A calf stall has two side frames of bent 34 mm tube. Two of these parts tie them together in each stall, one near the floor between the head posts, one high up.

- The tubes to be joined are parallel, with axes 394 mm apart; this part meets both at right angles.
- Calves pass below the upper one, so nothing may hang from it.
- The lower one passes through a 28.3 mm hole in each side of a floor channel that carries the scale.
- A 500 N sideways push at the entry, 1,230 mm from the head posts, gives up to 1.3 kN along the upper one, which sits 478 mm from them.
- When the stall is tipped, the scale twists the lower one with about 80 N m.
- Manure, urine, washing.
- 1,200 a year.

The hole in the floor channel sets the outside at 28 mm. One part does for both places, as both span the same 394 mm between axes.

It is tube with a 3 mm wall. The twist divides between the two ends, 40 N m each, which gives 40,000 / 2,670 = 15 MPa. The 1.3 kN push gives 5.5 MPa over 236 mm². Both are small beside the bending: the push at the entry also racks the frame, with 500 × 1,230 = 615,000 N mm. If the upper tube bore that alone, each of its ends would take half, and 307,500 / 1,334 = 230 MPa. The lower one takes about a seventh of it through the twist of the head posts, which leaves about 200 MPa. 304 yields at about 210 MPa, so the tube holds with next to nothing to spare, and its wall must not be thinner; the frame's racking is governed by how stiffly the ends are joined.

So the ends are coped to the 34 mm posts and welded all round. The tube is sawn to 370 mm, and the saddle leaves 360 mm along its middle. The sawn tips stop 12 mm short of the posts' axes, which leaves a slit of up to 2.4 mm at the flanks for the weld to fill.

Stainless steel 304 suits the washing and welds to the frame without a coating.

The model, in CadQuery:

```python
"""Cross tube."""

import cadquery as cq

STALL_CLEAR = 360
HOOP_D = 34
RAIL_D = 28
RAIL_WALL = 3
POST_X = (STALL_CLEAR + HOOP_D) / 2

tube = (
    cq.Workplane("YZ")
    .circle(RAIL_D / 2)
    .circle(RAIL_D / 2 - RAIL_WALL)
    .extrude(POST_X - 12, both=True)
)
hoops = (
    cq.Workplane("XY")
    .pushPoints([(-POST_X, 0), (POST_X, 0)])
    .circle(HOOP_D / 2)
    .extrude(RAIL_D, both=True)
)

result = tube.cut(hoops)
```
